Two hooks hang a side-shifting fork attachment on its carriage bar; we build 240 a year. Measure back from the rear face of the attachment's frame, to which the hook is welded, and up from the bar's top edge.

The bar's lip stands from 10 to 32 mm back and is 16 mm high. Behind it a recess 16 mm deep runs on to 55 mm back. A greased bronze angle slides on the lip: 5 mm thick, legs 30 mm flat and 19 mm down, its outer corner 37.5 mm back and 5 mm up. It is cut to the hook's length. Two M6 screws, 90 mm either side of its middle, and a central grease hole lie 16.5 mm ahead of that corner.

Each hook carries 18 kN down and 25 kN forward. Its centre is 305 mm from the middle of a bar 1,060 mm long, and shifts 100 mm each way. A cylinder passes 62 mm above the bar.

The hook must stay on the bar at full shift: 530 - 305 - 100 = 125 mm to each side of its centre. I use all of it, a length of 250 mm, to spread the load on the bronze. The forward pull then presses with about 7 MPa.

It is sawn from S355 bar, which welds readily to the frame, and one step is milled into it. The step forms the corner in which the bronze angle lies.

The body is 35 mm high. Its top comes to 40 mm above the bar, so a grease nipple still fits under the cylinder. The lip behind is 17.5 mm thick and hangs 19 mm down, 2 mm clear of the recess's floor. The pull acts 12 mm below its root: 300 N m over 250 x 17.5² / 6 is 24 MPa.

An M8 nipple thread in the top leads into a 6.8 mm hole straight down to the bronze. The M6 threads beside it are blind, 15 mm deep.

The part in CadQuery (millimetres):

```python
"""Top hook. Its x runs along the carriage bar and its y toward the handler's frame, from the corner in which the bearing lies."""

from math import radians, tan
import cadquery as cq

SIDES = (-1, 1)  # left, right, as seen looking toward the frame
PITCH = {3: 0.5, 4: 0.7, 5: 0.8, 6: 1, 8: 1.25, 10: 1.5, 12: 1.75, 16: 2, 20: 2.5, 24: 3}
TAP_DRILL = {3: 2.5, 4: 3.3, 5: 4.2, 6: 5, 8: 6.8, 10: 8.5, 12: 10.2, 16: 14, 20: 17.5, 24: 21}
GREASE_TAP = 10
CARRIAGE_X = 320
CARRIAGE_T = 45
CARRIAGE_LIP = (22, 16)
FRAME_X = 375
LIP_X = CARRIAGE_X + CARRIAGE_T - CARRIAGE_LIP[0]
TOP_HOOK = (55, 250, 35)
BEARING = (30, 19, 5)
BEARING_SCREW = 90
BEARING_X, BEARING_HOLE_X = LIP_X - 0.5 - BEARING[2], LIP_X + CARRIAGE_LIP[0] / 2


def tapped(size, at, depth):
    """A blind thread, with its tap drill three pitches deeper."""
    core, deep = TAP_DRILL[size] / 2, depth + 3 * PITCH[size]
    return (
        cq.Workplane("XZ", origin=at)
        .polyline([(0, -0.5), (size / 2, -0.5), (size / 2, depth), (core, depth), (core, deep), (0, deep + core / tan(radians(59)))])
        .close()
        .revolve(360, (0, 0), (0, 1))
    )


TOP_HOOK_LIP, BEARING_HOLE = BEARING_X - FRAME_X + TOP_HOOK[0], BEARING_HOLE_X - BEARING_X

deep, length, high = TOP_HOOK
part = (
    cq.Workplane("YZ")
    .polyline([
        (-TOP_HOOK_LIP, -BEARING[1]),
        (0, -BEARING[1]),
        (0, 0),
        (deep - TOP_HOOK_LIP, 0),
        (deep - TOP_HOOK_LIP, high),
        (-TOP_HOOK_LIP, high),
    ])
    .close()
    .extrude(length / 2, both=True)
)

# The thread for a grease nipple, whose tap drill runs through.
part = (
    part.copyWorkplane(cq.Workplane("XY", origin=(0, BEARING_HOLE, high)))
    .cboreHole(TAP_DRILL[8], 8, GREASE_TAP)
)

for k in SIDES:
    part = part.cut(tapped(6, (k * BEARING_SCREW, BEARING_HOLE, 0), 15))

result = part
```
